Inside a suction cup, this part stops thin paper from being drawn into the stem, lets the air through, and holds the cup on. Measured from the stem's end face, a 3 mm plate with a 10 mm bore comes first, then the cup's flange, 1.8 mm thick with a 13.6 mm hole, which needs squeezing by 0.3 mm. The cup's lip stands 10.8 mm out, and its dish widens at 41° from 25 mm diameter.

The stem has an M8 x 1 thread 13 mm deep, which its hard anodising closes by 0.06 mm on the diameter, and a 7 mm air passage beyond; the narrowest point downstream is a 2.3 mm hole. Operators change cups from the front with a common key, while a spanner on the stem's 12 mm flats keeps the stem from turning. The pull is 17 N, the air dusty, the quantity 2,000 a year.

One piece can do all three jobs if the paper's support is itself a hollow screw. It is turned from 11SMnPb30 steel and blackened; steel stands up to repeated use of the key.

The 26 mm disc supports the sheet. Under it a 14 mm boss, 1.5 mm high, lands on the plate and so sets the rubber's squeeze however hard the screw is tightened. A 9.92 mm neck centres the plate, and 8.3 mm of M8 x 1 follows, its flanks cut 0.1 mm smaller on the diameter to leave play in the anodised thread.

Air enters through a 5 mm hexagon socket and six slanted 2 mm holes, then a 4.5 mm bore. The bore's 15.9 mm² is nearly four times the 4.2 mm² downstream. Three V-grooves across the face keep air moving under flat paper. They leave only 0.15 mm of steel at the very rim, a spot to handle with care.

Tightened with 3 N m, the screw pulls about 1.9 kN. The thread relief, 6.6 mm outside, has 18.3 mm²: about 102 MPa of tension.

The part in FreeCAD (millimetres):

```python
"""Insert. The paper's support, which is also the socket screw that clamps cup and holder on the stem; origin on its face, with the stem's end face at z = -6.1.
It is tightened with 3 N m; its thread relief, the weakest section, bears 9."""

import FreeCAD as App
import Part
from FreeCAD import Vector
import math

EDGE = 0.3
COATED = 0.08  # play on the diameter, taken off the neck; the anodising in the plate's bore takes up 0.02 to 0.04 of it
STEM_END = 42.2  # counted from the block that carries the stem's cylinder; it cancels out in this part
NOSE_THREAD_D = 8
HOLDER_T = 3
CUP_WALL = 1.8
CUP_SQUEEZE = 0.3
INSERT_D, INSERT_T, INSERT_RIM = 26, 1.6, 0.6
INSERT_BOSS_D, NECK_D, NECK_L, INSERT_L, INSERT_BORE = 14, 10, 2.6, 16, 4.5
SOCKET_AF, SOCKET_PILOT_D = 5, 5.1
SOCKET_DEPTH, SOCKET_PILOT_DEPTH = 4.5, 4.7
HOLES, HOLE_D, HOLE_R, HOLE_SLANT, HOLE_L = 6, 2, 6, 48, 5.8
GROOVE_DEPTH = 0.45
CUP_AT = STEM_END + HOLDER_T
INSERT_AT = CUP_AT + CUP_WALL - CUP_SQUEEZE + INSERT_T

ORIGIN = Vector(0, 0, 0)
Y_AXIS = Vector(0, 1, 0)
Z_AXIS = Vector(0, 0, 1)


def chamfered(corners):
    """A closed outline as plain points (diameter, z)."""
    points = []
    for i, (d, z, *size) in enumerate(corners):
        if not size:
            points.append((d, z))
            continue
        for other_d, other_z, *_ in (corners[i - 1], corners[(i + 1) % len(corners)]):
            share = size[0] / math.hypot((other_d - d) / 2, other_z - z)
            points.append((d + (other_d - d) * share, z + (other_z - z) * share))
    return points


def polygon_face(points):
    return Part.Face(Part.makePolygon(points + points[:1]))


def half_section(corners):
    return polygon_face([Vector(d / 2, 0, z) for d, z in chamfered(corners)])


def hexagon(across_flats, z=0):
    radius = across_flats / 2 / math.cos(math.radians(30))
    return polygon_face([
        Vector(radius * math.cos(math.radians(a)), radius * math.sin(math.radians(a)), z)
        for a in range(0, 360, 60)])


INSERT_SEAT = INSERT_AT - CUP_AT
INSERT_RELIEF_D, INSERT_RELIEF_W = 6.6, 2
INSERT_THREAD_AT = -INSERT_SEAT - NECK_L - INSERT_RELIEF_W
INSERT_OUTLINE = [
    (INSERT_BORE, -INSERT_L), (NOSE_THREAD_D, -INSERT_L, 0.7), (NOSE_THREAD_D, INSERT_THREAD_AT), (INSERT_RELIEF_D, INSERT_THREAD_AT),
    (INSERT_RELIEF_D, -INSERT_SEAT - NECK_L), (NECK_D - COATED, -INSERT_SEAT - NECK_L, EDGE), (NECK_D - COATED, -INSERT_SEAT), (INSERT_BOSS_D, -INSERT_SEAT),
    (INSERT_BOSS_D, -INSERT_T), (INSERT_D, -INSERT_T, INSERT_T - INSERT_RIM), (INSERT_D, 0), (INSERT_BORE, 0)]

part = half_section(INSERT_OUTLINE).revolve(ORIGIN, Z_AXIS, 360)

pilot_tip = SOCKET_PILOT_D / 2 / math.tan(math.radians(140 / 2))
pilot = half_section([
    (0, 0), (SOCKET_PILOT_D, 0), (SOCKET_PILOT_D, -SOCKET_PILOT_DEPTH),
    (0, -SOCKET_PILOT_DEPTH - pilot_tip)]).revolve(ORIGIN, Z_AXIS, 360)
part = part.cut(pilot)
part = part.cut(hexagon(SOCKET_AF).extrude(Vector(0, 0, -SOCKET_DEPTH)))

groove = polygon_face([
    Vector(-INSERT_D, GROOVE_DEPTH, 0), Vector(-INSERT_D, 0, GROOVE_DEPTH),
    Vector(-INSERT_D, -GROOVE_DEPTH, 0), Vector(-INSERT_D, 0, -GROOVE_DEPTH)]).extrude(Vector(2 * INSERT_D, 0, 0))
for turn in range(0, 180, 360 // HOLES):
    part = part.cut(groove.rotated(ORIGIN, Z_AXIS, turn))

slanted = Part.makeCylinder(HOLE_D / 2, 2 * HOLE_L, Vector(0, 0, -HOLE_L))
slanted = slanted.rotated(ORIGIN, Y_AXIS, HOLE_SLANT).translated(Vector(HOLE_R, 0, 0))
for i in range(HOLES):
    part = part.cut(slanted.rotated(ORIGIN, Z_AXIS, (180 + 360 * i) / HOLES))

result = part.removeSplitter()
Part.show(result)
```
